Locks a bearing's inner ring to a plain 30 mm shaft, h6 to h9. Distances run along the shaft from the bearing's middle.

- The inner ring ends in a round cam, 1 mm off the shaft's axis, from 10.6 to 14.8 mm. It is 35.5 mm across at its end and narrows at 5 degrees a side toward its root, which has a 0.5 mm fillet. The end's edge is rounded 0.6 mm.
- Unlocked, everything slides along the shaft. Locked, it must not work loose or slide off the cam.
- The shaft turns one way, but either hand must work.
- Thrust up to 2.8 kN; speed up to 3,000 rpm.
- Locked and released with hand tools.
- Room: 54 mm in diameter, and up to 35 mm from the bearing's middle.
- Damp surroundings, under a guard. 30,000 a year.

The cam invites a wedge. I give the collar a matching recess, also 1 mm off centre and undercut by 5 degrees, with 0.5 mm of play a side. Turned either way it takes up that play and the bore's 0.1 mm a side on the shaft, and jams after about 2 × asin(0.3) = 35 degrees, at a slope of about 3 degrees, which friction holds. The undercut then hooks it onto the cam. A 0.5 mm chamfer at the mouth clears the cam's root fillet.

It is C45, turned from tube, quenched and tempered against the wedge's pressure, and zinc-plated. It is 44 mm across and 16 mm long overall. The skirt round the recess is turned on the recess's own centre, so its wall is even all round, at least 3.3 mm behind the mouth's chamfers. The 30.2 mm bore still clears the shaft after a little distortion in the quench.

A radial hole takes an M8 × 1 set screw, which bites the shaft and shares the thrust; that grip needs a test. A blind 7 mm hole, a quarter turn away, takes a punch.

The model, in OpenSCAD:

```openscad
// Collar.

$fn = 96;

CHAMFER = 0.4;
CAM_END = 14.8;
CAM_D = 35.5;
CAM_OFFSET = 1;
CAM_UNDERCUT = 5;
CAM_ROOT_R = 0.5;
COLLAR_D = 44;
COLLAR_W = 16;
COLLAR_END = 26.8;
COLLAR_CHAMFER = 1;
COLLAR_BORE = 30.2;
SKIRT_D = 43;  // the skirt is concentric with the recess
SKIRT_W = 3.5;
CAM_PLAY = 0.5;  // a side, between cam and recess
CAM_LEAD = 0.5;  // the mouth's chamfer clears the cam's root, so that the cones wedge
HOLES_Z = 21.5;
PUNCH_D = 7;
PUNCH_DEPTH = 4;
DRILL_POINT = 118;
SCREW_D = 8;

COLLAR_START = COLLAR_END - COLLAR_W;
SKIRT_END = COLLAR_START + SKIRT_W;
EPS = 0.1;

// The undercut eccentric, widest at its end; play widens it to the collar's recess.
module cam_cone(play, start, edge_r) {
    r = CAM_D / 2 + play;
    start_r = r - (CAM_END - start) * tan(CAM_UNDERCUT);
    translate([0, CAM_OFFSET, 0])
        rotate_extrude()
            hull() {
                polygon([[0, start], [start_r, start], [0, CAM_END]]);
                translate([r - edge_r * tan(CAM_UNDERCUT) - edge_r / cos(CAM_UNDERCUT), CAM_END - edge_r])
                    circle(edge_r);
            }
}

// The chamfer at the mouth of the recess.
module cam_lead() {
    r = CAM_D / 2 + CAM_PLAY - (CAM_END - COLLAR_START) * tan(CAM_UNDERCUT);
    top = COLLAR_START + CAM_LEAD * cos(CAM_UNDERCUT);
    translate([0, CAM_OFFSET, 0])
        rotate_extrude()
            polygon([
                [0, COLLAR_START - EPS],
                [r + CAM_LEAD, COLLAR_START - EPS],
                [r + CAM_LEAD, COLLAR_START],
                [r + CAM_LEAD * sin(CAM_UNDERCUT), top],
                [0, top]
            ]);
}

module body() {
    r = COLLAR_D / 2;
    rotate_extrude()
        polygon([
            [0, SKIRT_END],
            [r, SKIRT_END],
            [r, COLLAR_END - COLLAR_CHAMFER],
            [r - COLLAR_CHAMFER, COLLAR_END],
            [0, COLLAR_END]
        ]);
}

module skirt() {
    r = SKIRT_D / 2;
    translate([0, CAM_OFFSET, 0])
        rotate_extrude()
            polygon([
                [0, COLLAR_START],
                [r - CHAMFER, COLLAR_START],
                [r, COLLAR_START + CHAMFER],
                [r, SKIRT_END],
                [0, SKIRT_END]
            ]);
}

// The bore from the recess to the end, chamfered at both.
module bore() {
    r = COLLAR_BORE / 2;
    rotate_extrude()
        polygon([
            [0, CAM_END - 2 * EPS],
            [r + CHAMFER, CAM_END - 2 * EPS],
            [r + CHAMFER, CAM_END],
            [r, CAM_END + CHAMFER],
            [r, COLLAR_END - CHAMFER],
            [r + CHAMFER, COLLAR_END],
            [r + CHAMFER, COLLAR_END + EPS],
            [0, COLLAR_END + EPS]
        ]);
}

module screw_hole() {
    translate([0, 0, HOLES_Z])
        rotate([-90, 0, 0])
            cylinder(d = SCREW_D, h = COLLAR_D / 2 + EPS);
}

// for the punch that drives the collar home
module punch_hole() {
    translate([COLLAR_D / 2, 0, HOLES_Z])
        rotate([0, -90, 0])
            rotate_extrude()
                polygon([
                    [0, -EPS],
                    [PUNCH_D / 2, -EPS],
                    [PUNCH_D / 2, PUNCH_DEPTH],
                    [0, PUNCH_DEPTH + PUNCH_D / 2 / tan(DRILL_POINT / 2)]
                ]);
}

difference() {
    union() {
        body();
        skirt();
    }
    cam_cone(CAM_PLAY, COLLAR_START, CAM_ROOT_R);
    cam_lead();
    bore();
    screw_hole();
    punch_hole();
}
```
